In a bore gage with two nested plungers, this is the thin one: it runs in the other's 3.9 mm bore and in a 3.93 mm lip that starts 5.15 mm from the gage's centre. A fixed 1.5 mm round pin at that centre keys it, presses on it 1.2 mm from its axis with up to 460 N, and stops it both ways, with the tip at 9.6 mm open and 6.25 mm shut; its other end must stay within 5.35 mm on the far side. It houses a spring of 1.35 mm outside diameter that seats 8.9 mm from the centre when open and pushes with 1.1 to 2.1 N, round a 0.8 mm guide whose end comes to 4.45 mm on the tip's side when shut. The tip takes 70 N and meets 45 HRC walls in bores from 12.7 mm; yearly need: 3,000.

I make it from tool steel O1, turned, drilled and grooved, hardened to 58 HRC and then ground to 3.87 mm. That gives 0.03 mm of play in the other plunger.

The piece is 11.4 mm long, so its inner end comes to 5.15 mm when shut, 0.2 mm inside the limit. The groove is 1.6 mm wide for the pin and 4.85 mm long: 3.35 mm of travel plus the pin's 1.5 mm. Both of its ends are stops.

Its flat floor lies 1.2 mm from the axis, where the pin bears. The spring's pocket is 1.5 mm across, which leaves 0.45 mm under that floor; this is the thin spot under a hard lock. At 10.7 mm deep, the pocket clears the guide's end by 1.1 mm when shut and leaves 0.7 mm behind the tip. The tip's 6 mm radius makes it touch at its centre.

CAD program (CadQuery, mm):

```python
"""Inner plunger.

The origin is on the axis at the inner end, and the tip points to +Z.
The gage's centre lies at z = 1.8 when open and at z = 5.15 when shut.
"""

from math import sqrt
import cadquery as cq

SPAN_OPEN = 19.2
SPAN_SHUT = 12.5  # tips pressed right in, to enter the smallest bore
TRAVEL = (SPAN_OPEN - SPAN_SHUT) / 2  # of each plunger
EDGE = 0.1
PLAY = 0.03  # comes off the plunger's diameter
INNER_D = 3.9
TIP_R = 6  # less than the radius of the smallest bore
PLUNGER_L = 11.4
POCKET_D, POCKET_DEPTH = 1.5, 10.7  # seats the spring in one plunger and its guide in the other
GROOVE_FLOOR = 1.2  # +-0.02 from the plungers' axis
NOSE_D = 1.5
TRACK_W, TRACK_START = 1.6, PLUNGER_L - (SPAN_OPEN + NOSE_D) / 2  # the groove's width, and its start from the inner end
GROOVE_L = TRAVEL + NOSE_D

d = INNER_D
track_l = GROOVE_L

r = (d - PLAY) / 2
rim = PLUNGER_L - TIP_R + sqrt(TIP_R**2 - r**2)
tip_mid = (r / 2, PLUNGER_L - TIP_R + sqrt(TIP_R**2 - (r / 2) ** 2))

body = (
    cq.Workplane("YZ")
    .moveTo(0, 0)
    .lineTo(r, 0)
    .lineTo(r, rim)
    .threePointArc(tip_mid, (0, PLUNGER_L))
    .close()
    .revolve(360, (0, 0, 0), (0, 1, 0))
    .faces("<Z")
    .edges()
    .chamfer(EDGE)
)
pocket = cq.Workplane("XY").circle(POCKET_D / 2).extrude(POCKET_DEPTH)
groove = (
    cq.Workplane("YZ", origin=(GROOVE_FLOOR, 0, TRACK_START + track_l / 2))
    .slot2D(track_l, TRACK_W, 90)
    .extrude(r)
)

result = body.cut(pocket).cut(groove)
```
